At the tail of our quadcopter, three antennas need holding so that they survive a crash by bending away. Two belong to the receiver, sit in 3 to 3.2 mm straws, and should point backwards at right angles to each other, with their leads coming from the front. The third is the video antenna, with a 4.2 to 4.5 mm stem, and should point up and back.

Two 5 mm round posts stand 26.4 mm apart on the tail floor. Use the point midway between them, at floor level, as datum. The floor ends 3.6 mm behind the posts. Another fitting hangs down to 12.5 mm above the floor, round the posts and up to 5.4 mm behind them; from there it slopes back to 12 mm behind them at 22 mm up.

No screws, please: it should push on from above before the deck is fitted. Yearly quantity 800.

Everything here can be held by stretch, so one TPU moulding does it all. Sleeves with 4.8 mm bores grip the two posts. They are 8.6 mm high, which clears the fitting above, and a bridge joins them.

A mast 26 mm wide leans back at 45 degrees for the video antenna. Its 4 mm bore grips the stem. The bore is made as two grooves, the outer open above and the inner open below, which meet in an eye, so the mould needs no side core for it.

Two short tubes, 8 mm across, carry the receiver's antennas. Their 2.8 mm bores each point 45 degrees outward, which sets the antennas at right angles. The bores run straight through to the front of the bridge, where the leads enter, and a plain core pin forms each.

Two pockets core out the mast from below and leave 2.6 mm under its upper face and at its end, since a solid block would sink as it cooled.

The part in CadQuery (millimetres):

```python
"""Antenna mount. Sleeves on the tail posts, a mast for the video antenna and two cranked tubes for the receiver's."""

import math

import cadquery as cq

CORNER_R = 1.2
DRAFT = 1  # degrees; seats that grip have none
SQUEEZE = 0.1  # by which a soft face is drawn into what it grips
LEAD_IN = 0.5
TAIL_POST_X = 13.2
POST_D = 5
SLEEVE_BORE = POST_D - 2 * SQUEEZE
ANTENNA_SLEEVE_D, ANTENNA_SLEEVE_H = 8.6, 8.6
BRIDGE_W, BRIDGE_FROM, BRIDGE_TO, BRIDGE_R = 27, 2.5, 9, 2
MAST_FOOT, MAST_ANGLE, MAST_L = (0, 6.8, 4.3), 45, 13
MAST_W, MAST_T, MAST_R, MAST_EDGE_R = 26, 7.6, 3.5, 1.5
MAST_BORE, MAST_EYE_Y = 4, 11.4  # grips a video antenna's stem of 4.2 to 4.5
MAST_WALL, HOLLOW_X, HOLLOW_W, HOLLOW_FROM = 2.6, 6.5, 4.6, 6.5  # cored out from below
TUBE_KNEE, TUBE_ROOT_SPLAY, TUBE_ROOT_L, TUBE_SPLAY, TUBE_L = (16.2, 12.2), 22, 9.5, 54, 8.4
TUBE_D, TUBE_EDGE_R = 8, 1.6
TUBE_BORE, BORE_SPLAY = 2.8, 45  # grips a receiver antenna's straw of 3 to 3.2


def pair(x, y):
    return [(-x, y), (x, y)]


def rounded_rect(width, height, radius):
    return cq.Sketch().rect(width, height).vertices().fillet(radius)


MAST_PLANE = cq.Plane(
    origin=MAST_FOOT,
    xDir=(1, 0, 0),
    normal=(0, math.cos(math.radians(MAST_ANGLE)), math.sin(math.radians(MAST_ANGLE))),
)


def tube_point(splay, distance):
    """A point at that distance outward from the knee of the right antenna tube."""
    angle = math.radians(splay)
    return (TUBE_KNEE[0] + distance * math.sin(angle), TUBE_KNEE[1] + distance * math.cos(angle))


def tube_plane(point, splay):
    """At a point of the right antenna tube, looking outward."""
    angle = math.radians(splay)
    return cq.Plane(
        origin=(point[0], point[1], ANTENNA_SLEEVE_H / 2),
        xDir=(0, 0, 1),
        normal=(math.sin(angle), math.cos(angle), 0),
    )


def antenna_tube():
    root, tip = tube_point(TUBE_ROOT_SPLAY, -TUBE_ROOT_L), tube_point(TUBE_SPLAY, TUBE_L)
    bend = TUBE_D * math.tan(math.radians(TUBE_SPLAY - TUBE_ROOT_SPLAY) / 2)
    path = (
        cq.Workplane("XY", origin=(0, 0, ANTENNA_SLEEVE_H / 2))
        .moveTo(*root)
        .lineTo(*tube_point(TUBE_ROOT_SPLAY, -bend))
        .tangentArcPoint(tube_point(TUBE_SPLAY, bend), relative=False)
        .lineTo(*tip)
        .wire()
    )
    return (
        cq.Workplane(tube_plane(root, TUBE_ROOT_SPLAY))
        .circle(TUBE_D / 2)
        .sweep(path)
        .faces(cq.selectors.NearestToPointSelector((tip[0], tip[1], ANTENNA_SLEEVE_H / 2)))
        .edges()
        .fillet(TUBE_EDGE_R)
    )


def mast_groove(side):
    """The mast's bore is two grooves that meet in an eye: the outer one (1) is open above, the inner one (-1) below."""
    reach = 4 * MAST_L
    half = cq.Workplane("XZ", origin=(0, MAST_EYE_Y, 0)).rect(reach, reach).extrude(-side * reach)
    return (
        cq.Workplane(MAST_PLANE)
        .workplane(offset=-(MAST_L + 1))
        .center(0, -side * MAST_T)
        .slot2D(2 * MAST_T + MAST_BORE, MAST_BORE, 90)
        .extrude(2 * (MAST_L + 1))
        .intersect(half)
    )


def mast_hollow():
    """A pocket beside the mast's bore, which leaves a wall under the mast's upper face and its end."""
    within_walls = (
        cq.Workplane(MAST_PLANE)
        .workplane(offset=MAST_L - MAST_WALL)
        .center(0, MAST_WALL - MAST_T / 2 + MAST_L)
        .rect(MAST_W, 2 * MAST_L)
        .extrude(-2 * MAST_L)
    )
    return (
        cq.Workplane("XY", origin=(HOLLOW_X, HOLLOW_FROM + MAST_L / 2, 0))
        .placeSketch(rounded_rect(HOLLOW_W, MAST_L, CORNER_R))
        .extrude(MAST_L, taper=DRAFT)
        .intersect(within_walls)
    )


middle = (0, 0, ANTENNA_SLEEVE_H / 2)
bridge = (
    cq.Workplane("XY", origin=(0, (BRIDGE_FROM + BRIDGE_TO) / 2, ANTENNA_SLEEVE_H / 2))
    .placeSketch(rounded_rect(BRIDGE_W, BRIDGE_TO - BRIDGE_FROM, BRIDGE_R))
    .extrude(ANTENNA_SLEEVE_H / 2, taper=DRAFT)
)
sleeves = (
    cq.Workplane("XY", origin=middle)
    .pushPoints(pair(TAIL_POST_X, 0))
    .circle(ANTENNA_SLEEVE_D / 2)
    .extrude(ANTENNA_SLEEVE_H / 2, taper=DRAFT)
)
upper_half = bridge.union(sleeves)
mast = (
    cq.Workplane(MAST_PLANE)
    .placeSketch(rounded_rect(MAST_W, MAST_T, MAST_R))
    .extrude(MAST_L)
    .faces(cq.selectors.DirectionMinMaxSelector(MAST_PLANE.zDir, True))
    .edges()
    .fillet(MAST_EDGE_R)
)
tube = antenna_tube()
bore = (
    cq.Workplane(tube_plane(tube_point(TUBE_SPLAY, TUBE_L), BORE_SPLAY))
    .workplane(offset=-2 * BRIDGE_W)
    .circle(TUBE_BORE / 2)
    .extrude(3 * BRIDGE_W)
)
hollow = mast_hollow()

mount = (
    upper_half.union(upper_half.mirror("XY", middle))
    .union(mast)
    .union(tube)
    .union(tube.mirror("YZ"))
    .cut(bore)
    .cut(bore.mirror("YZ"))
    .cut(mast_groove(-1))
    .cut(mast_groove(1))
    .cut(hollow)
    .cut(hollow.mirror("YZ"))
)

result = (
    mount.faces("<Z")
    .workplane(origin=(0, 0, 0))
    .pushPoints(pair(TAIL_POST_X, 0))
    .cskHole(SLEEVE_BORE, SLEEVE_BORE + 2 * LEAD_IN, 90)
)
```
